A folding table stands on crossed legs. This one runs from a pivot under the top, past a crossing pin, to the floor.

With the table open, from the pivot axis:
- The leg slopes at 50 degrees, and the floor is 755.9 mm below the axis.
- The pivot is a 12 mm shoulder, 30 mm long between its head and the lug, with a 1.5 mm washer on it.
- A 10 mm crossing pin passes 475 mm down the leg, and a 6.35 mm lock pin 635 mm down. Both are on its centre line.
- Over the pivot, the underside of the frame is 42 mm above the axis, and the leg swings 44 degrees toward it. Beside the leg, 12 mm outside it, the rail's upright hangs down to 15 mm above the axis.

On a slippery floor the foot pushes up with 443 N, which puts 138 N·m into the leg at the crossing. It must take 1.5 times that without yielding. It is used indoors on level floors, and 4,000 are needed a year.

The 30 mm shoulder decides the width: a 28 mm tube and the 1.5 mm washer leave 0.5 mm of play. Square tube gives flat sides for washers and sleeves.

With a 2 mm wall, the section at the crossing hole has about 1,570 mm³, so 138 N·m makes roughly 90 MPa. At 1.5 times the load that is about 130 MPa, well inside S355. The hole lies on the tube's middle line, where it costs little bending strength.

The end is cut square, so the leg stands on its lower edge. That edge is 975 mm down the leg from the pivot: 975 sin 50° + 14 cos 50° = 755.9 mm. Above the pivot it runs on 15 mm; its corners swing at 20.5 mm radius and clear the frame.

The tube is sawn to 990 mm and drilled through both walls at 12.3, 10.3 and 7 mm, which leaves a little running play.

The part in build123d (millimetres):

```python
"""Long leg, along x: the crossing pin is at the origin, the pivot at x = 475, the foot at x = -500."""

from build123d import *

TUBE, TUBE_R = 28, 3
WALL = 2
FOOT = 500
PIVOT = 475
LOCK = 160
PIVOT_END = 15
SHOULDER_HOLE = 12.3
PIN_HOLE = 10.3
LOCK_HOLE = 7


def tube_section():
    with BuildSketch() as section:
        RectangleRounded(TUBE, TUBE, TUBE_R)
        RectangleRounded(TUBE - 2 * WALL, TUBE - 2 * WALL, TUBE_R - WALL, mode=Mode.SUBTRACT)
    return section.sketch


LONG_HOLES = [(PIVOT, 0, SHOULDER_HOLE), (0, 0, PIN_HOLE), (-LOCK, 0, LOCK_HOLE)]
top = PIVOT + PIVOT_END
holes = LONG_HOLES

with BuildPart() as tube:
    with BuildSketch(Plane.YZ.offset(-FOOT)):
        add(tube_section())
    extrude(amount=FOOT + top)
    for x, z, d in holes:
        with Locations(Pos(x, 0, z) * Rot(X=90)):
            Hole(d / 2)

result = tube.part
```
